Where a syringe pump's drive tube leaves the case, it needs a guide that also keeps splashes out. Please design that bush. The datum is the seat on the outside of the case wall.

The wall is 3.8 mm thick there. Its hole is 20.1 mm across, with a conical mouth 1 mm deep, and a flat round seat, 22.6 mm across, surrounds it outside. The steel tube is 15 mm across and slides 122 mm by motor or by hand.

The pump's head comes within 5.4 mm of the seat outside. Inside, you have 15 mm from the seat before other parts begin.

The plunger pushes the head outward with 100 N, and the lead screw holds the carriage back 58 mm off the plunger's line. With the head fully out, the tube's carriage is centred 41 mm from the bush, so the bush takes up to 100 x 58 / 41 = 141 N sideways.

The pump must meet IPX3 and is wiped daily. Each has one bush, 10,000 a year in all.

The bush has to guide a steel tube and seal on two faces: against the tube and against the case.

Acetal slides well on steel. I turn it from bar, because its ring grooves, inside and out, would be undercuts in a mould.

The bore is 15.2 mm, 0.2 over the tube. Leaving out the seal groove, 9.5 mm of length carries the side force: 141 / (15 x 9.5) = 1.0 N/mm².

A 22 mm flange sits on the outside of the wall, and a circlip in a groove 3.9 mm behind it holds the bush from inside. Between them an 18 x 1 O-ring closes the case hole. It lies deeper than the hole's conical mouth, in a 0.8 mm gap, squeezed 20%.

The tube's own O-ring, 15 x 1.5, sits in an inner groove 17.5 mm across and is squeezed 17%. That groove lies further in than the circlip's. At the same depth only 0.75 mm of wall would remain between them.

The model, in FreeCAD:

```python
"""Tube bush."""

import FreeCAD as App
import Part
from FreeCAD import Vector

TUBE_D = 15
BUSH_D = 20
BUSH_L = 10
BUSH_CLIP = 3.9


def post(d, z0, z1):
    """A round boss or cored hole, d across, between z0 and z1."""
    return Part.makeCylinder(d / 2, abs(z1 - z0), Vector(0, 0, min(z0, z1)))


def groove(d, z0, z1):
    return post(d + 3, z0, z1).cut(post(d, z0, z1))


BUSH_FLANGE, SEAL_GROOVE = (22, 1.5), (17.5, -8.7, -6.7)
BUSH_GROOVES = [(18.5, -1.25, -2.55), (19, -BUSH_CLIP, -BUSH_CLIP - 1.3)]

bush = post(BUSH_FLANGE[0], 0, BUSH_FLANGE[1]).fuse(post(BUSH_D, 0, -BUSH_L))
bush = bush.cut(post(TUBE_D + 0.2, -BUSH_L, 2)).cut(post(*SEAL_GROOVE))
for sizes in BUSH_GROOVES:
    bush = bush.cut(groove(*sizes))

result = bush.removeSplitter()
Part.show(result)
```
